A cabinet hinge snaps onto its mounting plate and comes off again under one finger. This lever does the holding and the letting go.

Datum: its pin's axis; x toward the door, z up.
- Pin 2 mm, in a carrier 9.7 mm wide inside. The carrier's web begins at x 2.6.
- Two plate lugs, 1 mm thick: undersides at z -3.8, rear edges at x -0.8. They push the lever aside as the hinge is pressed down.
- Jaws in the carrier's 1 mm cheeks, open to the rear at x -8.2, stop it at rest (face at z -1.4) and after 20°.
- A spring coil 4 mm across sits on the pin and presses the lever down with 37 to 60 N mm.
- The arm's flanges hang to z -2.3, or to z -2.9 at the rear when the arm is tilted by its full 2.5°, and its rear end lies between x -10.9 and -5.9. The finger must reach past them.
- Hold 200 N upward on the two lugs; release at 15 N or less.
- 500,000 a year.

Two hooks and a finger grip come from one strip of 1 mm DC01: a small downward channel, 9.4 mm wide, formed in a progressive die. Case hardening protects the hooks from wear on the lugs.

Each hook has a ramp below, so pressing the hinge down drives the lever back. The flat of the catch lies wholly behind the pin, and an upward pull on the hinge therefore turns the hook further in. At 20° the hook's rounded tip has moved back to x -1.17, about 0.4 mm clear of the lug's edge.

With 100 N on each hook, the nose is 1.3 mm deep and loaded about 0.5 mm out: 50 / (1.3² / 6) = 180 MPa. The neck between the hook and the pin's eye works harder. It is 2.2 mm wide, and the pin bears 1.85 mm from its middle: 185 / (2.2² / 6) + 100 / 2.2 = 275 MPa. Soft DC01 may yield from 140 MPa, so hooks and necks need the case hardening for strength too.

The rear of the web widens to 11.4 mm, so that it reaches into the carrier's jaws. It then turns down into a grip ending at z -4.4, 2.1 mm below the arm's flanges, and still 1.5 mm below them at full tilt. The grip is 9.9 mm from the pin, so the spring asks for about 4 N at first and about 6 N at release.

The model, in CadQuery:

```python
"""Latch lever. The pin's axis, the brief's datum, lies at x 8.9, z -5.4 here."""

import math
import cadquery as cq


def both_sides(half):
    """The corners of a half outline, with their mirror image across the x axis."""
    return [*half, *[(x, -y, *radius) for x, y, *radius in half[::-1]]]


SHEET, BEND_R = 1.0, 0.5
LATCH_PIVOT = cq.Vector(8.9, -5.4)
LATCH_HOLE = 2.12
LEVER_HALF, LEVER_TOP, LEVER_WEB_FROM, LEVER_WEB_END, LEVER_EAR_R = 4.7, -5.8, 3.4, 5, 2.15
THUMB_FROM, THUMB_TO, THUMB_HALF = -1, 2.4, 5.7
LEVER_FOLD, THUMB_FOLD = LEVER_TOP - SHEET - BEND_R, THUMB_FROM + SHEET + BEND_R
LEVER_RELIEF, LEVER_FLAT = LEVER_FOLD - 0.3, LEVER_HALF - SHEET - BEND_R
THUMB_EDGE = [(THUMB_FOLD, THUMB_HALF), (THUMB_TO, THUMB_HALF, 0.3), (THUMB_TO, LEVER_FLAT, 0.3), (LEVER_WEB_FROM, LEVER_FLAT)]
GRIP_HALF, GRIP_FOOT = 2.5, -9.8  # the turned-down grip stays in a finger's reach under an arm that is set back
CATCH_Z, CATCH_THROAT, CATCH_TIP, CATCH_FOOT = -9.2, 8.1, 9.3, -10.5  # the catch lies behind the pivot, so a pull draws it in
EAR_FRONT, EAR_TOP, EAR_FOOT = LATCH_PIVOT.x + LEVER_EAR_R, LATCH_PIVOT.y + LEVER_EAR_R, LATCH_PIVOT.y - LEVER_EAR_R
LEVER_EDGE = [(LEVER_WEB_FROM, LEVER_FOLD), (LEVER_WEB_FROM, -8.9, 0.8), (5.2, CATCH_Z, 0.5), (6.3, CATCH_FOOT, 0.6), (8.3, CATCH_FOOT, 0.6),
              (CATCH_TIP, CATCH_Z, 0.2), (CATCH_THROAT, CATCH_Z, 0.2), (CATCH_THROAT, EAR_FOOT, 0.4), (EAR_FRONT, EAR_FOOT, LEVER_EAR_R),
              (EAR_FRONT, EAR_TOP, LEVER_EAR_R), (LEVER_WEB_END + 1, EAR_TOP, LEVER_EAR_R),
              (LEVER_WEB_END + 1, LEVER_RELIEF, 0.3), (LEVER_WEB_END, LEVER_RELIEF, 0.3), (LEVER_WEB_END, LEVER_FOLD)]


def outline(work, corners):
    """A closed wire through corners (x, y) or (x, y, radius); the first corner is sharp."""
    points = [cq.Vector(*c[:2]) for c in corners]
    last = points[0]
    work = work.moveTo(last.x, last.y)
    for k in range(1, len(corners)):
        at, radius = points[k], corners[k][2] if corners[k][2:] else 0
        back, on = (points[k - 1] - at).normalized(), (points[(k + 1) % len(points)] - at).normalized()
        half_angle = back.getAngle(on) / 2
        reach = radius / math.tan(half_angle) if radius else 0
        start, end = at + back * reach, at + on * reach
        if (start - last).Length > 1e-5:
            work = work.lineTo(start.x, start.y)
        if radius:
            middle = at + (back + on).normalized() * (radius / math.sin(half_angle) - radius)
            work = work.threePointArc((middle.x, middle.y), (end.x, end.y))
        last = end
    return work.close()


def folded_web(x0, x1, half, z, way, thickness=SHEET, radius=BEND_R):
    """A channel's web with its two bends; z is its outer face, and the flanges go up (way 1) or down (-1)."""
    inner, web, fold = half - thickness, z + way * thickness, z + way * (thickness + radius)
    section = [(-half, fold), (-half, z, thickness + radius), (half, z, thickness + radius), (half, fold),
               (inner, fold), (inner, web, radius), (-inner, web, radius), (-inner, fold)]
    return outline(cq.Workplane("YZ", origin=(x0, 0, 0)), section).extrude(x1 - x0)


def flanges(corners, half, thickness=SHEET):
    flange = outline(cq.Workplane("XZ", origin=(0, thickness - half, 0)), corners).extrude(thickness)
    return flange, flange.mirror("XZ")


lever = folded_web(LEVER_WEB_FROM, LEVER_WEB_END, LEVER_HALF, LEVER_TOP, -1)
for flange in flanges(LEVER_EDGE, LEVER_HALF):
    lever = lever.union(flange)

thumb = outline(cq.Workplane("XY", origin=(0, 0, LEVER_TOP)), both_sides(THUMB_EDGE)).extrude(-SHEET)
thumb_bend = outline(cq.Workplane("XZ"), [
    (THUMB_FOLD, LEVER_TOP), (THUMB_FROM, LEVER_TOP, SHEET + BEND_R), (THUMB_FROM, LEVER_FOLD),
    (THUMB_FROM + SHEET, LEVER_FOLD), (THUMB_FROM + SHEET, LEVER_TOP - SHEET, BEND_R), (THUMB_FOLD, LEVER_TOP - SHEET),
]).extrude(THUMB_HALF, both=True)
grip = outline(cq.Workplane("YZ", origin=(THUMB_FROM, 0, 0)), [
    (THUMB_HALF, LEVER_FOLD), (-THUMB_HALF, LEVER_FOLD), (-GRIP_HALF, GRIP_FOOT, 1), (GRIP_HALF, GRIP_FOOT, 1),
]).extrude(SHEET)
lever = lever.union(thumb).union(thumb_bend).union(grip)

latch_hole = (
    cq.Workplane("XZ")
    .moveTo(LATCH_PIVOT.x, LATCH_PIVOT.y)
    .circle(LATCH_HOLE / 2)
    .extrude(LEVER_HALF + 1, both=True)
)
result = lever.cut(latch_hole)
```
